In a small gas valve, a 9 mm ball turns inside a PTFE capsule squeezed into a 14 mm bore. Where the capsule has no port, a hard filler must take up PTFE volume and back the wall beside the ball.

- Datum: the valve's axis. The filler sits in a round pocket, 6.96 mm across, whose axis crosses the ball's centre at right angles to the valve's axis.
- The pocket's flat floor is 4.9 mm from the valve's axis; its mouth is open to the 14 mm bore.
- The PTFE must grip the filler, and the capsule must still slide into the bore.
- The squeezed PTFE presses with about 9.4 MPa.
- Wetted by nitrogen, argon, dry air or oxygen, -40 to 70 °C.
- 6,000 a year.

The filler has to be much stiffer than PTFE and safe in oxygen, so I turn it from 316 bar. Cutting oil and loose burrs can catch fire in oxygen, so each disc must be deburred and degreased for oxygen service before assembly. At 7 mm across it is 0.04 mm larger than its pocket, and the PTFE holds it during assembly.

The front is flat, to match the pocket's floor. A flat back would either stand proud of the round bore or leave a gap at the middle for PTFE to creep into. I mill the back to a radius of 6.95 mm about the valve's axis, which leaves 0.05 mm to the bore. The disc is then 2.05 mm thick at the middle and 1.1 mm at its thinnest edge. Nothing in the round pocket sets which way the curve lies: about 3° out of line, the disc's edge touches the bore, and at 90° it stands 0.78 mm proud. So it must be pressed in with a punch hollowed to the same radius and held in line with the capsule.

The load is 9.4 MPa x 38.5 mm² = 360 N. The back's radius is 0.05 mm less than the bore's, so the disc bears on a strip along its middle and bends a little. At worst, borne on a line, each half carries 180 N at 1.5 mm from it, or 270 N·mm. On a section of 7 x 2.05 mm that is 55 MPa, against a yield of 205 MPa for annealed 316, so it holds.

The model, in FreeCAD:

```python
"""Side disc. z = 0 is its flat front, 4.9 from the valve's axis, which runs along X; its back is curved to suit the bore."""

import FreeCAD as App
import Part
from FreeCAD import Vector

GLAND_D = 13.9
SIDE_D, SIDE_AT = 7, 4.9  # the disc fills its pocket out to the bore, and the PTFE grips it
SIDE_T = GLAND_D / 2 - SIDE_AT


def rod(d, z0, z1):
    """A cylinder about Z, from z0 up to z1."""
    return Part.makeCylinder(d / 2, z1 - z0, Vector(0, 0, z0))


# the bore lies along X, turned so that its seam stays clear of the disc
bore = Part.makeCylinder(SIDE_AT + SIDE_T, 2 * SIDE_D)
bore.Placement = App.Placement(
    Vector(-SIDE_D, 0, -SIDE_AT),
    App.Rotation(Vector(0, 1, 0), 90) * App.Rotation(Vector(0, 0, 1), 90),
)

disc = rod(SIDE_D, 0, SIDE_T + 1).common(bore)

result = disc
Part.show(result)
```
